The belt roller of a carriage turns on two ball bearings, 20 mm bore and 14 wide, and this fixed axle carries them between two aluminium walls. From the roller's mid-plane the bearings reach from 11 to 25 mm on each side and load the axle with 2.2 kN each, the walls begin at 28 mm, and each has a 20 mm reamed seat 8 deep with an M8 screw coming through from outside. A spring washer and a spacer fill the 3 mm gap on one side and push both bearings toward the other, where their inner rings (28.6 mm outside) need a stop; 400 axles are needed a year.

The axle is 70 long and enters each wall by 7 mm, which leaves 1 mm at the bottom of each seat. An M8 thread in each end takes the screws.

On the side away from the spring, a collar of 26 mm fills the 3 mm between bearing and wall. It stops the inner ring, stays clear of the outer one and sets the roller's position.

Bending is small. Each bearing pushes about 13.5 mm from the middle of its wall seat, so 2,200 x 13.5 = 30,000 N mm, and 30,000/765 mm³ = 39 MPa in the threaded section. C45 is ample and takes a ground surface.

The inner rings stand still, so they may slide on. The seats are ground to 19.975, which lets the spring washer take up the bearings' play. Both are ground in one holding, so bearings and wall seats share one axis.

CAD program (CadQuery, mm):

```python
"""Idler axle."""

import cadquery as cq

PITCH = {3: 0.5, 4: 0.7, 5: 0.8, 6: 1.0, 8: 1.25}
TAP_DRILL = {3: 2.5, 4: 3.3, 5: 4.2, 6: 5.0, 8: 6.8}
LEAD_IN = 0.5

IDLER_BEARING = (20, 28.6, 47, 14)  # 6204
WEB_W = 22
SEAT_END = WEB_W / 2 + IDLER_BEARING[3]
AXLE_L, COLLAR_D, COLLAR_L = 70, 26, 3
AXLE_D = IDLER_BEARING[0] - 0.025  # f6: the inner rings stand still, and slide
AXLE_THREAD, THREAD_DEPTH = 8, 16
CORE_DEPTH = THREAD_DEPTH + 3 * PITCH[AXLE_THREAD]

collar = cq.Workplane("XY", origin=(0, 0, -SEAT_END)).circle(COLLAR_D / 2).extrude(-COLLAR_L)

axle = (
    cq.Workplane("XY")
    .circle(AXLE_D / 2)
    .extrude(AXLE_L / 2, both=True)
    .edges("%CIRCLE")
    .chamfer(LEAD_IN)
    .union(collar)
)
for end in (">Z", "<Z"):
    axle = (
        axle.faces(end)
        .workplane(origin=(0, 0, 0))
        .cskHole(AXLE_THREAD, AXLE_THREAD + 2 * LEAD_IN, 90, depth=THREAD_DEPTH)
        .faces(end)
        .workplane(origin=(0, 0, 0))
        .hole(TAP_DRILL[AXLE_THREAD], depth=CORE_DEPTH)
    )

result = axle
```
